Behind a toy dog's visor, the light of one eye must not leak into the other, and something has to hold lenses, visor and lamp board together. All depths count inward from a plane that lies 1 mm in front of the face's skin midway between the eyes, parallel to the skin there (the skin is taken as running on across the visor's window). The two lenses are 21.4 x 17 mm, centred 16.5 mm to each side and 1 mm below the middle, with curved backs 3.1 mm under the face's skin. The visor offers two blind screw bosses at 8.5 mm depth, on the centreline at +4 and -6 mm. The face shell is 1.8 mm thick, and its window ends about 17 mm above and 18 mm below the middle. The lamp board lies at 20 mm depth, with the LEDs for both eyes and screw holes 17 mm to each side, 13 mm below the middle. Yearly need: 100,000, assembled from behind.

One moulding can do all three jobs: part the light, trap the lenses and clamp the visor. Black ABS stops the light.

Each eye gets its own well, 20 x 15.6 mm at the board and slightly wider toward the lens. That sets the LEDs well back, so their light spreads before it meets the lens. A ledge at the front of each well catches the lens by its edge, so the lenses need no screws.

Between the wells a 1.5 mm web lies behind the visor's bosses and takes two screws. The wells' inner walls run on as toes, from 20.5 mm above the middle to 24 mm below it. These reach past the window and bear on the inside of the face shell, so that the screws pull the visor inward against the shell instead of just joining two loose parts. For that the toes must touch before the web does. Cut 1.85 mm under the skin, like the wells' front edges, they would still be 0.05 mm short of the shell when the web met the bosses, with the visor 0.1 mm off its seat. So their ends past the window come 0.2 mm further forward, to 1.65 mm under the skin. With the toes bearing and the visor seated, the web is then still at least 0.05 mm clear of the bosses, and the screws keep pulling. The shell holds the baffle and the lamp board about 0.2 mm deeper than their nominal place, which the light doesn't notice.

Two bosses under the wells carry the lamp board on 2.3 x 7 screws. Both wells widen toward the lenses, so one core forms them. The back of the web needs a second core, from the board's side. If the walls' faces kept one lean from end to end, the gap between the wells would narrow from 8.17 mm at the web to 8 mm at the board and trap that core. So below the web they lean 0.5 degrees the other way, and the gap opens from 8.8 mm at the web to 8.98 mm at the board. It starts that wide to take in the toes' faces at the web's ends, which are 8.77 mm apart there and would trap the core too. The wells' walls keep 2 mm beside it.

The model, in CadQuery:

```python
"""Light baffle. Two light wells. Their inner walls run on as toes that bear on the face shell, so that two screws draw the visor into its seat."""

import math
import cadquery as cq

WALL = 1.8
THIN_WALL = 1.4
DRAFT = 0.7
PLAY = 0.1
SMALL_PILOT = 1.8
SMALL_CLEARANCE = 2.6
SMALL_BOSS = 4.6
SEAM_ROW = (0, 43, -46, 46, -1, 2.1, 2.2)
FACE_ROWS = (SEAM_ROW, (8, 42.7, -45.7, 45.7, -1, 2.1, 2.2), (25, 41, -41.5, 41, -8.5, 2.1, 2.3), (37, 39.6, -34, 22, -8, 2.1, 2.3),
             (47, 35, -28, 21, -4, 2.1, 2.3), (58, 27, -18, 20, 2, 2.1, 2.2), (65, 13, -3, 13, 5, 2, 2))
EYE_AT, EYE_TILT, EYE_SPACING = (28, 0, 36), 45, 33
EYE_DROP = -1
LENS_SIZE, LENS_WALL = (21.4, 17), 1.3
BAFFLE_DEPTH, BAFFLE_FLOOR = -20, -8.5
TOE_BITE = 0.15  # how far the toes' ends reach into the face shell's place, so that they bear before the web does
VISOR_SCREWS, EYE_BOARD_SCREWS = ((0, 4), (0, -6)), ((17, -13), (-17, -13))
DOOR = 1.5


def slope(degrees):
    return math.tan(math.radians(degrees))


EYE = cq.Location(cq.Plane(EYE_AT, (0, 1, 0), (math.cos(math.radians(EYE_TILT)), 0, math.sin(math.radians(EYE_TILT)))))


def pegs(d, points, length, draft=DRAFT):
    """Round posts or holes that rise from the baffle's back, d across where they start, and widen along their way."""
    cone = cq.Solid.makeCone(d / 2, d / 2 + length * slope(draft), length)
    return cq.Workplane("XY", origin=(0, 0, BAFFLE_DEPTH)).pushPoints(points).eachpoint(lambda loc: cone.moved(loc), True)


def prism(centre, size, z0, z1, draft=DRAFT, radius=0.0, by=0.0):
    """A rectangle carried from z0 to z1, widening by its draft."""

    def outline(by):
        sketch = cq.Sketch().rect(size[0] + 2 * by, size[1] + 2 * by)
        return sketch.vertices().fillet(radius + by) if radius else sketch

    far = outline(by + abs(z1 - z0) * slope(draft)).moved(cq.Location(cq.Vector(0, 0, z1 - z0)))
    return cq.Workplane("XY", origin=(*centre, z0)).placeSketch(outline(by), far).loft(ruled=True)


def blend(rows, t):
    """The row at t (0 to 1) on the smooth curve that the rows steer."""
    k = min(3, len(rows) - 1)
    spans = len(rows) - k
    knots = [0] * k + [i / spans for i in range(spans + 1)] + [1] * k
    first = min(int(t * spans), spans - 1)
    d = list(rows[first:first + k + 1])
    for r in range(1, k + 1):
        for j in range(k, r - 1, -1):
            f = (t - knots[first + j]) / (knots[first + j + k + 1 - r] - knots[first + j])
            d[j] = [a + f * (b - a) for a, b in zip(d[j - 1], d[j])]
    return d[k]


def laid(rows, wall):
    """The rows moved in by a wall, with a tip at the closed far end. The room runs past the open near end."""
    rows, out = [(r[0], -r[1], *r[1:]) for r in rows], []
    end = rows[-1][0] - wall
    for k, r in enumerate(rows):
        a, b = rows[max(k - 1, 0)], rows[min(k + 1, len(rows) - 1)]
        shut = k == len(rows) - 1
        steps = [wall * (0.6 if shut else min(math.hypot(1, (b[i] - a[i]) / (b[0] - a[0])), 1.6)) for i in range(1, 5)]
        x = end if shut else min(r[0] - (wall / 2 if k == 0 else 0), end - 0.5)
        y = (r[1] + r[2]) / 2
        out.append((x, min(r[1] + steps[0], y - 0.5), max(r[2] - steps[1], y + 0.5),
                    min(r[3] + steps[2], r[5] - 0.5), max(r[4] - steps[3], r[5] + 0.5), *r[5:]))
    r = out[-1]
    y = (r[1] + r[2]) / 2
    return out + [(r[0], y, y, r[5], r[5], *r[5:])]


def stations(rows, wall):
    """Rows at even steps along a skin."""
    rows = laid(rows, wall)
    ts = [0.996 * k / 200 for k in range(201)]
    fine = [blend(rows, t) for t in ts]
    run = [0.0]
    for a, b in zip(fine, fine[1:]):
        run.append(run[-1] + sum(math.hypot(b[0] - a[0], b[i] - a[i]) for i in range(1, 5)))
    count = len(rows) * 3
    out = []
    for k in range(count + 1):
        s = run[-1] * k / count
        i = max(j for j in range(200) if run[j] <= s)
        out.append(blend(rows, ts[i] + (ts[i + 1] - ts[i]) * (s - run[i]) / (run[i + 1] - run[i])))
    return out


def section(row):
    x, y0, y1, z0, z1, mid, above, below = row
    points = []
    for k in range(32):
        angle = math.radians((k - 7) * 360 / 32)
        c, s = math.cos(angle), math.sin(angle)
        n, high = (above, z1 - mid) if s > 0 else (below, mid - z0)
        r = (abs(s) ** n + abs(c) ** n) ** (-1 / n)
        points.append(cq.Vector(x, (y0 + y1) / 2 + (y1 - y0) / 2 * r * c, mid + high * r * s))
    return cq.Wire.assembleEdges([cq.Edge.makeSpline(points, periodic=True, parameters=list(range(33)))])


def eye_skin(wall):
    """The room inside the face shell's wall, seen from the eyes."""
    return cq.Solid.makeLoft([section(r) for r in stations(FACE_ROWS, wall)]).moved(EYE.inverse)


def eye_centre(side):
    return side * EYE_SPACING / 2, EYE_DROP


inner = EYE_SPACING / 2 - LENS_SIZE[0] / 2 - 0.2
baffle = cq.Workplane("XY")
for side in (1, -1):
    baffle = baffle.union(prism(eye_centre(side), LENS_SIZE, BAFFLE_DEPTH, 6, -0.5, 2, 0.2 + THIN_WALL + 0.2))
    baffle = baffle.union(prism((side * (inner - 0.5), -1.75), (1.6, 44.5), BAFFLE_DEPTH, 6, -0.5))
baffle = baffle.union(pegs(SMALL_BOSS + 0.4, EYE_BOARD_SCREWS, 8, -DRAFT))
web = cq.Workplane("XY", origin=(0, -1.3, BAFFLE_FLOOR - DOOR)).box(2 * (inner - 0.7), 17.4, DOOR, centered=(True, True, False))
baffle = baffle.union(web)

# The core behind the web widens toward the board; its ends, where the mould's halves meet, lean 3 degrees
core = (
    cq.Workplane("XY", origin=(0, -1.3, BAFFLE_FLOOR - DOOR))
    .rect(2 * (inner - 1.2), 17.4)
    .workplane(offset=BAFFLE_DEPTH - (BAFFLE_FLOOR - DOOR))
    .rect(2 * (inner - 1.11), 18.4)
    .loft(ruled=True)
)
baffle = baffle.cut(core)

lens_room = eye_skin(WALL + LENS_WALL)
for side in (1, -1):
    baffle = baffle.cut(prism(eye_centre(side), LENS_SIZE, BAFFLE_DEPTH, 7, 0.5, 2, -0.7))
    baffle = baffle.cut(prism(eye_centre(side), LENS_SIZE, BAFFLE_DEPTH, 7, 0.5, 2, 0.1).cut(lens_room))

baffle = baffle.intersect(eye_skin(WALL - TOE_BITE))
visor = (
    cq.Workplane("XY", origin=(0, -0.5, BAFFLE_DEPTH))
    .box(60, 36, 6 - BAFFLE_DEPTH, centered=(True, True, False))
    .cut(eye_skin(WALL + PLAY / 2))
)
baffle = baffle.cut(visor)  # behind the window all stays clear of the visor

baffle = baffle.cut(cq.Workplane("XY").pushPoints(VISOR_SCREWS).circle(SMALL_CLEARANCE / 2).extrude(15, both=True))

# Cored holes for tapping screws, with their lead-ins
baffle = baffle.cut(pegs(SMALL_PILOT, EYE_BOARD_SCREWS, 6.5, -0.6))
baffle = baffle.cut(pegs(SMALL_PILOT + 0.6, EYE_BOARD_SCREWS, 0.4, -45))

result = baffle
```
